Design the piece that joins a leg adapter to the glass-filled nylon core of a child's prosthetic foot. The nylon is moulded round it, and the bolt's clamp must not pass through nylon.

Measure from the centre of the top face, where the adapter sits:

- An M8 x 24 bolt comes from below. Its 13 mm head must stop 13 mm under the top face, so that 11 mm of thread enters the adapter. Torque is 20 N m, about 12.5 kN of clamp.
- The adapter's keys need a fore-and-aft keyway, 19 mm overall, 4 mm wide and 1.5 mm deep.
- The nylon post allows 18.5 mm of width throughout. Length may be 24 mm down to a depth of 8 mm and 35 mm below that. Total depth: 19 mm.

Fore-and-aft moment is 54 N m at each rated step and 112 N m in a jump; sideways it is 14 N m. Expect sweat. Yearly need: 2,000.

A spool suits this job: nylon fills the waist, and a wide lower plate locks under it. I turn it from 316 stainless bar, then mill the oblongs and the keyway, tumble it and passivate it. 303 cuts faster and yields at about the same stress, but even passivated it isn't fit for sweat: its sulphides start pits in salt.

The plate is 33 mm long and 8.5 mm thick, because its ends resist the fore-and-aft moment. It is 17.5 mm wide, and its flanks taper by 16 degrees to round noses. They stop the insert from twisting and keep the nylon wall even. The flange matches that width and is 22 mm long.

The waist is 16.5 mm over an 8.4 mm bore. The clamp presses it with 12.5 kN / 158 mm² = 79 MPa. If it also took the whole moment, a step would add 54 N m / 411 mm³ = 131 MPa on the pressed side, 210 MPa in all, under the roughly 240 MPa at which annealed bar yields. A jump would add 273 MPa and reach 352 MPa, well above that, so that case needs a test.

A 14 mm counterbore, 4 mm deep, takes the upper half of the 8 mm high bolt head and sets the 13 mm grip. The lower half stands in the nylon's bore under the insert.

The model, in CadQuery:

```python
"""Mounting insert, from 316 stainless bar, passivated."""

import math
import cadquery as cq

FLANGE_LENGTH = 22
INSERT_WIDTH = 17.5  # over the flats of flange and plate: both are oblong like the post, which keeps an even wall round them
FLANGE_D, FLANGE_THICK, FLANGE_EDGE = 22.5, 4.5, 1.2  # as turned, before its oblong is milled
WAIST_D, WAIST_CORNER, INSERT_LENGTH, BOLT_GRIP = 16.5, 1.5, 17, 13
ANCHOR_D, ANCHOR_THICK, ANCHOR_EDGE = 33, 8.5, 2  # takes the ankle's moment on its rounded ends
ANCHOR_LENGTH, ANCHOR_NOSE_R = 34, 6.5  # the outline to which it is milled tapers to both ends; its flanks take the twist
FLAT_X, ANCHOR_NOSE_X = (FLANGE_LENGTH - INSERT_WIDTH) / 2, ANCHOR_LENGTH / 2 - ANCHOR_NOSE_R  # where the flats end, and the centre of each nose
ANCHOR_TAPER = math.asin((INSERT_WIDTH / 2 - ANCHOR_NOSE_R) / (ANCHOR_NOSE_X - FLAT_X))
BORE_D, BORE_CHAMFER = 8.4, 0.5  # ISO 273 close clearance for M8
COUNTERBORE_D = 14
KEYWAY_LENGTH, KEYWAY_WIDTH, KEYWAY_DEPTH = 19, 4, 1.5  # along the foot; keeps the adapter from turning


def anchor_outline():
    """The anchor plate from above: short flats, and flanks that taper to a round nose at each end."""
    half_width = INSERT_WIDTH / 2
    across, along = math.sin(ANCHOR_TAPER), math.cos(ANCHOR_TAPER)
    shoulder_x, shoulder_y = FLAT_X + half_width * across, half_width * along
    nose_x, nose_y = ANCHOR_NOSE_X + ANCHOR_NOSE_R * across, ANCHOR_NOSE_R * along
    return (
        cq.Workplane("XY", origin=(0, 0, -INSERT_LENGTH))
        .moveTo(-FLAT_X, half_width)
        .lineTo(FLAT_X, half_width)
        .tangentArcPoint((shoulder_x, shoulder_y), relative=False)
        .lineTo(nose_x, nose_y)
        .threePointArc((ANCHOR_LENGTH / 2, 0), (nose_x, -nose_y))
        .lineTo(shoulder_x, -shoulder_y)
        .tangentArcPoint((FLAT_X, -half_width), relative=False)
        .lineTo(-FLAT_X, -half_width)
        .tangentArcPoint((-shoulder_x, -shoulder_y), relative=False)
        .lineTo(-nose_x, -nose_y)
        .threePointArc((-ANCHOR_LENGTH / 2, 0), (-nose_x, nose_y))
        .lineTo(-shoulder_x, shoulder_y)
        .tangentArcPoint((-FLAT_X, half_width), relative=False)
        .close()
    )


def insert_blank():
    """The insert's outside, with its top face at z = 0."""
    flange, waist, anchor, anchor_top = FLANGE_D / 2, WAIST_D / 2, ANCHOR_D / 2, ANCHOR_THICK - INSERT_LENGTH
    turned = (
        cq.Workplane("XZ")
        .moveTo(0, 0)
        .lineTo(0, -INSERT_LENGTH)
        .lineTo(anchor - ANCHOR_EDGE, -INSERT_LENGTH)
        .tangentArcPoint((ANCHOR_EDGE, ANCHOR_EDGE))
        .lineTo(anchor, anchor_top - ANCHOR_EDGE)
        .tangentArcPoint((-ANCHOR_EDGE, ANCHOR_EDGE))
        .lineTo(waist + WAIST_CORNER, anchor_top)
        .tangentArcPoint((-WAIST_CORNER, WAIST_CORNER))
        .lineTo(waist, -FLANGE_THICK - WAIST_CORNER)
        .tangentArcPoint((WAIST_CORNER, WAIST_CORNER))
        .lineTo(flange - FLANGE_EDGE, -FLANGE_THICK)
        .tangentArcPoint((FLANGE_EDGE, FLANGE_EDGE))
        .lineTo(flange, 0)
        .close()
        .revolve(360, (0, 0, 0), (0, 1, 0))
    )
    around_anchor = anchor_outline().moveTo(0, 0).circle(ANCHOR_LENGTH).extrude(ANCHOR_THICK + WAIST_CORNER)
    around_flange = (
        cq.Workplane("XY")
        .circle(FLANGE_D)
        .slot2D(FLANGE_LENGTH, INSERT_WIDTH)
        .extrude(-FLANGE_THICK - WAIST_CORNER)
    )
    return turned.cut(around_anchor).cut(around_flange)


keyway = cq.Workplane("XY").slot2D(KEYWAY_LENGTH, KEYWAY_WIDTH).extrude(-KEYWAY_DEPTH)

result = (
    insert_blank()
    .faces("<Z")
    .workplane(origin=(0, 0, -INSERT_LENGTH))
    .cboreHole(BORE_D, COUNTERBORE_D, INSERT_LENGTH - BOLT_GRIP)
    .edges()
    .filter(lambda e: e.geomType() == "CIRCLE" and abs(e.radius() - BORE_D / 2) < 0.01)
    .chamfer(BORE_CHAMFER)
    .cut(keyway)
)
```
